- Closes the connection window in a robot's base and carries everything that plugs in there.
- Datum: the window's centre, seen from outside, x to the right and y up. The window is 200 × 110 mm in a flat 8 mm steel wall, which continues at least 100 mm above and below the centre.
- Two industrial sockets at (−25, 27) and (−25, −27). Each has a body of 80 × 33 mm passing inward, a flange of 113 × 43 mm outside, and four M4 screws on 103 × 32 mm.
- An air coupling with an M20 thread at (70, 25).
- Inside, a copper earth bar of 64 × 15 × 3 mm with its middle at (65, −8). Its four M5 studs stand 16 mm apart, and it needs bare-metal contact with the plate.
- Loads: plugs pushed in and pulled out by hand. Dusty hall.
- Yearly need: 60.

This is a flat carrier with many openings, so it is laser-cut from 5 mm S235. The thickness lets the sockets' M4 screws thread straight into the plate, with a full 5 mm of thread and no nuts to hold inside the base.

At 270 × 150 mm it overlaps the window by 35 mm at each end and 20 mm above and below. Four M6 screws at (±120, ±55) sit in that overlap, and the whole panel can be wired on the bench and then offered up.

The socket openings are 86 × 35 mm, which clears the bodies and stays under the flanges. The coupling gets a 20.5 mm hole and the earth studs four of 5.5 mm.

The plate is zinc plated, not painted, because the earth bar must touch metal. Corners are rounded to 8 mm.

The model, in build123d:

```python
"""Socket plate."""

from build123d import *

CLEAR = {3: 3.4, 4: 4.5, 5: 5.5, 6: 6.6, 8: 9, 10: 11, 12: 13.5, 16: 17.5}
BELOW = (Align.CENTER, Align.CENTER, Align.MAX)
CUT = Mode.SUBTRACT


def grid(xs, ys):
    return [(x, y) for x in xs for y in ys]


def both(size, middle=0):
    return middle - size, middle + size


def on_top(z, points=((0, 0),)):
    return [Pos(x, y, z) for x, y in points]


SOCKET_PLATE = (270, 150)
SOCKET_T = 5
SOCKET_PLATE_HOLES = grid(both(120), both(55))
SOCKETS, SOCKET_CUT, SOCKET_HOLES = [(-25, 27), (-25, -27)], (86, 35), grid(both(51.5), both(16))  # housing size 16B
AIR_INLET, AIR_INLET_D = (70, 25), 20
EARTH_BAR_AT = (65, -8)
EARTH_STUDS = grid((-24, -8, 8, 24), [0])


def holes(d, depth, places):
    with Locations(*places):
        Cylinder(d / 2, depth, align=BELOW, mode=CUT)


def shifted(points, dx, dy=0):
    return [(x + dx, y + dy) for x, y in points]


def socket_screws():
    return [(x + a, y + b) for x, y in SOCKETS for a, b in SOCKET_HOLES]


def earth_studs():
    return shifted(EARTH_STUDS, *EARTH_BAR_AT)


with BuildPart() as plate:
    with BuildSketch():
        RectangleRounded(*SOCKET_PLATE, 8)
        with Locations(*SOCKETS):
            RectangleRounded(*SOCKET_CUT, 3, mode=CUT)
    extrude(amount=SOCKET_T)
    holes(CLEAR[6], SOCKET_T, on_top(SOCKET_T, SOCKET_PLATE_HOLES))
    holes(CLEAR[5], SOCKET_T, on_top(SOCKET_T, earth_studs()))
    holes(AIR_INLET_D + 0.5, SOCKET_T, on_top(SOCKET_T, [AIR_INLET]))
    holes(4, SOCKET_T, on_top(SOCKET_T, socket_screws()))

result = plate.part
```
